- A removable cover over the back of a furnace's heater bay. It comes off with a tool, for service.
- Datum: the frame's left end as seen from the front, at the height of the middle rail's axis.
- M5 threads in the frame's rear face: at x = 20 and 1,352, each at heights 45, 275 and 505; one more at x = 686, height 10.
- Below, another panel ends at height −1. Above, the roof's lip starts at 531.
- A neighbouring cabinet begins at x = 1,372.
- A safety switch at x = 140, height 29, has a 6 mm plunger. It must be held in, level with the frame's rear face, while the cover is on.
- Load: its own weight only. Warm air inside.
- Make 20 a year.

With only its own weight to carry, this can be a flat sheet: 304, 1.5 mm, laser cut to 1,370 × 529 mm. It weighs 8.7 kg, which one person can lift off.

It lies straight on the frame's rear face, so its plain inner side holds the switch's plunger in. No bracket or tab is needed, and the switch opens as soon as the panel leaves the frame.

The gaps are 2 mm to the panel below, 1 mm to the roof's lip and 2 mm to the next cabinet, so it comes away without moving any of them. Seven holes of 5.5 mm give the M5 screws some play over the long frame.

The upper edge has no screw between the posts, a span of 1.33 m. It may drum in the fans' air, and I accept that for a panel that comes off quickly.

CAD program (FreeCAD, mm):

```python
"""Upper rear panel."""

import FreeCAD as App
import Part
from FreeCAD import Vector

FURNACE_L = 1372
CABINET_H = 1041
FOOT_H, STAND_H = 51, 254
STAND_TOP = FOOT_H + STAND_H
ROOF = STAND_TOP + CABINET_H
MID_X = FURNACE_L / 2
SKIN = 1.5
CLEAR = {3: 3.4, 4: 4.5, 5: 5.5, 6: 6.6, 8: 9, 10: 11}
BAR = 40
POST_XS = (BAR / 2, FURNACE_L - BAR / 2)
DECK = 795
MID_Z = DECK - BAR / 2


def spread(first, last, count):
    return [first + (last - first) * k / (count - 1) for k in range(count)]


# The panel lies flat: x runs from the furnace's middle toward the frame's left end, against the brief's x; y up from MID_Z, the middle rail's axis; z out of the rear face.
UPPER_REAR_SEATS = [Vector(MID_X - x, z - MID_Z, SKIN) for x in POST_XS for z in spread(820, 1280, 3)] + [Vector(0, 10, SKIN)]


def block(x0, x1, y0, y1, z0, z1):
    return Part.makeBox(x1 - x0, y1 - y0, z1 - z0, Vector(x0, y0, z0))


def drill(piece, screws, d, depth=12):
    """Holes under the screws."""
    return piece.cut([Part.makeCylinder(d / 2, depth, screw - Vector(0, 0, depth)) for screw in screws])


def make_upper_rear_panel():
    panel = block(2 - MID_X, MID_X, 1, ROOF - BAR - MID_Z - 1, 0, SKIN)
    return drill(panel, UPPER_REAR_SEATS, CLEAR[5])


result = make_upper_rear_panel()
Part.show(result)
```
